An optical readhead must hang below a carriage's deck, 0.8 mm from a scale, and be set and replaced from above. Taking the deck's underside and the middle of the head as datum, the head is 24 x 8.5 x 12 mm with its top 8 mm down, M2 threads 6 deep at x ±9, and a plug that stands up from its middle; the scale is 5.05 mm in front. The deck has a window 26.1 mm wide from y -5.95 to 9.25, and behind it a seat 4.5 mm up that runs to y 19.1, with M3 threads at x ±9, y 12.5. Nothing may stand more than 8.5 mm up. The head weighs 6 g, and 300 brackets are needed a year.

The seat is 12.5 mm above the head and behind it, so the bracket is a Z: a foot on the head, a riser through the window and a flange on the seat. I mill it from 6061-T6, with both seats and all holes in one set-up, so that the head hangs parallel to the deck.

It is 26 mm wide, which leaves 0.05 mm at each side of the window. The window thus keeps the head square while it slides toward the scale. The flange's holes are 3.6 mm for M3 screws, so it moves 0.3 mm each way. That is enough to set the gap on a shim, and too little to touch the scale.

The foot is 4 mm thick, flush with the head's front, and has a 13 mm notch for the plug. The flange is only 2 mm thick, and leaves 2 mm for low screw heads. The riser is 3 mm thick, ample for 6 g.

The model, in FreeCAD:

```python
"""Readhead bracket. A Z: the foot carries the head, flush with its front edge, and the flange lies on the seat in the deck."""

import FreeCAD as App
import Part
from FreeCAD import Vector

CLEAR = {2: 2.4, 3: 3.4, 4: 4.5, 6: 6.6}


def row(count, pitch):
    return [(i - (count - 1) / 2) * pitch for i in range(count)]


SEAT_Z = 36
GUIDE_H = 24
DECK_Z = SEAT_Z + GUIDE_H
SCALE_Z = 46
HEAD_L, HEAD_T, HEAD_H, HEAD_HOLES = 24, 8.5, 12, [(x, 0) for x in row(2, 18)]
HEAD_Z = SCALE_Z + HEAD_H / 2 - DECK_Z
BRACKET_L, BRACKET_SEAT_Z, BRACKET_T, BRACKET_END, FOOT_T, RISER_BACK = HEAD_L + 2, 4.5, 2, 16.5, 4, HEAD_T / 2 + 3
BRACKET_HOLE_D, BRACKET_HOLES, NOTCH_W, NOTCH_Y, NOTCH_R = 3.6, [(x, 12.5) for x in row(2, 18)], 13, 3.8, 3.2
BRACKET_H = BRACKET_SEAT_Z + BRACKET_T - HEAD_Z


def rounded_block(length, width, radius, back):
    """A block of the bracket's height with rounded upright edges, its back face at y = back."""
    block = Part.makeBox(length, width, BRACKET_H, Vector(-length / 2, back - width, HEAD_Z))
    upright = [e for e in block.Edges if e.BoundBox.ZLength > BRACKET_H / 2]
    return block.makeFillet(radius, upright)


def drill(shape, places, z, d, depth):
    return shape.cut([Part.makeCylinder(d / 2, depth, Vector(x, y, z)) for x, y in places])


bracket = rounded_block(BRACKET_L, BRACKET_END + HEAD_T / 2, 1, BRACKET_END)
# the readhead's plug stands in the notch
bracket = bracket.cut(rounded_block(NOTCH_W, 2 * HEAD_T, NOTCH_R, NOTCH_Y))

above_foot = Part.makeBox(
    2 * BRACKET_L, BRACKET_L, BRACKET_L, Vector(-BRACKET_L, HEAD_T / 2 - BRACKET_L, HEAD_Z + FOOT_T)
)
below_flange = Part.makeBox(
    2 * BRACKET_L, BRACKET_L, BRACKET_L, Vector(-BRACKET_L, RISER_BACK, BRACKET_SEAT_Z - BRACKET_L)
)
bracket = bracket.cut([above_foot, below_flange])

bracket = drill(bracket, HEAD_HOLES, HEAD_Z, CLEAR[2], FOOT_T)
bracket = drill(bracket, BRACKET_HOLES, BRACKET_SEAT_Z, BRACKET_HOLE_D, BRACKET_T)

result = bracket
Part.show(result)
```
